A folded metal cover plate at a vehicle's nose must stand 24 mm above the flat deck, and this piece supports it. Take the deck's top and the line through two M5 screws as datums; the screws stand 80 mm each side of the centreline and pass through plate and support into posts under the deck. The plate is 228 mm wide and reaches 37 mm behind the screw line. In front it is folded down, with the lip's inner face 35 mm ahead of that line and a 2.5 mm inside radius at the fold. The support must stay hidden under the plate, take the screws' clamping and a hand's push, and stand rain and spray. Fifty a year are wanted, the first of them soon.

This is a light spacer with no close fits, wanted early and in small numbers, so it is printed in PA12 powder and painted. No tool has to be made.

A solid block would waste powder, so the piece is an open frame, 226 by 69 mm and 24 mm high, with 3 mm walls. Three 3 mm ribs, on the centreline and 80 mm each side of it, hold up the thin plate across its width. Open top and bottom, it traps no loose powder.

Where the screws pass, 16 mm bosses with 6 mm holes carry the clamping straight down to the deck.

The frame ends 32 mm ahead of the screw line. That leaves 3 mm to the plate's lip and so clears the 2.5 mm radius inside the fold. At the back it is flush with the plate.

The part in build123d (millimetres):

```python
"""Nose riser. A ribbed frame under the nose top plate.
z = 0 is the deck's top. y points to the rear, and the line through the two screws lies at y = -388."""

from build123d import *

SIDES = (1, -1)  # left, right
SHOULDER = (157, 619)
DECK_Z = SHOULDER[1]
POST_X = 80
POST_Y = (-388, -300, -125, -79, 21, 271)
POSTS = [(s * POST_X, y) for y in POST_Y for s in SIDES]
RISER_X, RISER_Y, RISER_Z = 113, (-425, -351), 643

length, height = RISER_Y[1] - RISER_Y[0] - 5, RISER_Z - DECK_Z
with BuildPart() as riser:
    with BuildSketch():
        with Locations((0, RISER_Y[1] - length / 2)):
            RectangleRounded(2 * RISER_X, length, 3)
            Rectangle(2 * RISER_X - 6, length - 6, mode=Mode.SUBTRACT)
            with GridLocations(POST_X, 0, 3, 1):
                Rectangle(3, length)
        with Locations(*POSTS[:2]):
            Circle(8)
            Circle(3, mode=Mode.SUBTRACT)
    extrude(amount=height)

result = riser.part
```
